An electronics box rides on the back of a palletizing robot, where it meets flour dust and hosing, and must be closed to IP65 yet opened for service. Its rim measures 160 × 130 mm outside, with a wall 5 mm thick that widens at the corners round four M5 threads, 12 mm deep, at (±70, ±55) from the centre. A rubber gasket of the same outline, 2 mm thick, is to be squeezed to 1.6 mm, which takes about 1 MPa. Make 800 a year.

Only four screws press on the gasket, 140 mm apart on the long sides, so the lid must not bow between them. I give it the form of a shallow tray, 18 mm high, with 5 mm walls and a 5 mm top.

Each long wall carries 5 N/mm over 140 mm. As a beam 5 wide and 18 high, without help from the top, it bows 0.15 mm, which leaves more than half of the 0.4 mm squeeze. A flat 5 mm plate would bow 0.5 mm, even with its full width sharing the load, and would leak between the screws.

A tray with solid corners suits a sand casting in A356, whose pattern costs little at 800 a year. Only the rim is faced, since that is where the gasket seals. Upright walls would tear the sand as the pattern is drawn out, and a sharp inner edge where they meet the top could crack as the metal shrinks. So the walls lean in 1.5° from the rim upward, inside and out, which is 0.5 mm over their height and keeps them 5 mm thick, and that inner edge has a 3 mm radius. To give it room, the hollow's upright corners are rounded to 4 mm, where the gasket's have 3 mm; the rim is a little broader there and still covers the gasket.

The corners are solid round the screw holes, so tightening doesn't bend the top. The M5 heads sit flush in counterbores 5 mm deep, and the outer top edge is rounded to 3 mm, which lets water run off and holds paint.

The model, in CadQuery:

```python
"""Box lid."""

import cadquery as cq

CLEAR = {3: 3.4, 4: 4.5, 5: 5.5, 6: 6.6, 8: 9, 10: 11, 12: 13.5, 16: 17.5, 24: 26}

BOX_SIZE = (160, 130, 70)
BOX_WALL = 5
LID_HIGH = 18
LID_SINK = 5
LID_DRAFT = 1.5  # degrees, inside and out, so that the pattern leaves the sand
LID_SCREWS = (70, 55)


def room_plan(inset, corner):
    """The inside of the box, with a hollow round each screw."""
    a, b = BOX_SIZE[0] / 2 - inset, BOX_SIZE[1] / 2 - inset
    x, y = LID_SCREWS[0] - 7, LID_SCREWS[1] - 7
    return (
        cq.Sketch()
        .rect(2 * a, 2 * y)
        .rect(2 * x, 2 * b)
        .clean()
        .vertices(">X or <X or >Y or <Y")
        .fillet(corner)
        .reset()
        .vertices(cq.selectors.BoxSelector((-x - 1, -y - 1, -1), (x + 1, y + 1, 1)))
        .fillet(7)
        .reset()
    )


room = (
    cq.Workplane("XY", origin=(0, 0, -3))
    .placeSketch(room_plan(BOX_WALL, 4))
    .extrude(LID_HIGH + 3 - BOX_WALL, taper=LID_DRAFT)
    .faces(">Z")
    .edges()
    .fillet(3)  # it needs upright corners of more than 3
)

lid = (
    cq.Workplane("XY", origin=(0, 0, -2))
    .placeSketch(cq.Sketch().rect(BOX_SIZE[0], BOX_SIZE[1]).vertices().fillet(6).reset())
    .extrude(LID_HIGH + 2, taper=LID_DRAFT)
    .faces(">Z")
    .edges()
    .fillet(3)
    .cut(room)
)

# faces and seats first, then the holes
seat = cq.Workplane("XY", origin=(0, 0, -3)).box(200, 170, 3, centered=(True, True, False))
lid = lid.cut(seat)
lid = (
    lid.copyWorkplane(cq.Workplane("XY", origin=(0, 0, LID_HIGH)))
    .rarray(2 * LID_SCREWS[0], 2 * LID_SCREWS[1], 2, 2)
    .cboreHole(CLEAR[5], 9.5, LID_SINK)
)

result = lid
```
